Five air lines cross a small two-part manifold on the cuff of a glove. Design the piece that joins one finger tube to one hose tube there.

Take the manifold's middle as origin, x along the line. Its end walls are 1.3 mm thick, with inner faces at x = ±6.7 and outer faces at ±8. Each has a 5.2 mm hole, eased to 5.8 mm at the inner face. The two halves close over the piece along x. The nearest neighbouring line is 9 mm away. On both sides comes polyurethane tube, 6 mm outside and 4 mm bore, pushed on by hand after the manifold is closed.

The air runs from 85 kPa of suction to 160 kPa, and people will tug at the hose. The piece must not slide out either way. Make it for 100,000 a year.

Both tubes are pushed on from outside, so the piece is a double barb, 30 mm long and the same at both ends: it cannot go in the wrong way round. POM is tough enough for thin barbs and moulds accurately.

Each barb is 7 mm long with two ridges of 4.8 mm, which stretch the 4 mm bore by a fifth. Its tip is 3.9 mm, so the tube starts easily.

A 5 mm barrel passes the walls. Just inside them stand two shoulders of 6.8 mm, wider than the eased holes, with 0.2 mm of play each. Pushing or tugging a tube loads a shoulder against a wall, and no glue or screw is needed.

The air way is 2.4 mm at the ends and narrows to 2.1 mm in the middle, where two tapered core pins meet. That leaves 0.9 mm of wall in the barbs' necks.

The model, in FreeCAD:

```python
"""Connector. A double barb; its two shoulders are trapped between the manifold's walls. Origin in its middle."""

import math
import FreeCAD as App
import Part
from FreeCAD import Vector

TUBE_BORE = 4
BARB_D, SHANK_D, BARB_L, AIR_D = 4.8, 4.2, 7, 2.4
MANIFOLD_L = 8
COVER_L = 8
WALL = 1.3
BARREL_D = 5
SHOULDER_D = 6.8
END_PLAY = 0.2


def barb(root, way):
    """The outside of a hose barb with two ridges for tube of 4 mm bore, as (x, radius) from its root to its tip."""
    return [(root + way * x, d / 2) for x, d in ((0, SHANK_D), (1.8, SHANK_D), (1.9, BARB_D), (4.1, SHANK_D), (4.2, BARB_D), (BARB_L, TUBE_BORE - 0.1))]


def turned(points):
    """A solid of revolution along x through (x, radius)."""
    outline = [(points[0][0], 0), *points, (points[-1][0], 0), (points[0][0], 0)]
    face = Part.Face(Part.makePolygon([Vector(x, r, 0) for x, r in outline]))
    return face.revolve(Vector(0, 0, 0), Vector(1, 0, 0), 360)


def air_way(x0, x1):
    """A bore that two tapered core pins form, meeting in its middle."""
    return turned([(x0, AIR_D / 2), ((x0 + x1) / 2, AIR_D / 2 - abs(x1 - x0) / 2 * math.tan(math.radians(0.6))), (x1, AIR_D / 2)])


MANIFOLD_REAR = -MANIFOLD_L - COVER_L

half = -MANIFOLD_REAR / 2
face = half - WALL - END_PLAY
side = [(face - 2, BARREL_D / 2), (face - 1.2, SHOULDER_D / 2), (face, SHOULDER_D / 2), (face, BARREL_D / 2), (half, BARREL_D / 2), *barb(half, 1)]
connector = turned([*((-x, r) for x, r in side[::-1]), *side])
connector = connector.cut(air_way(-half - BARB_L, half + BARB_L))

result = connector
Part.show(result)
```
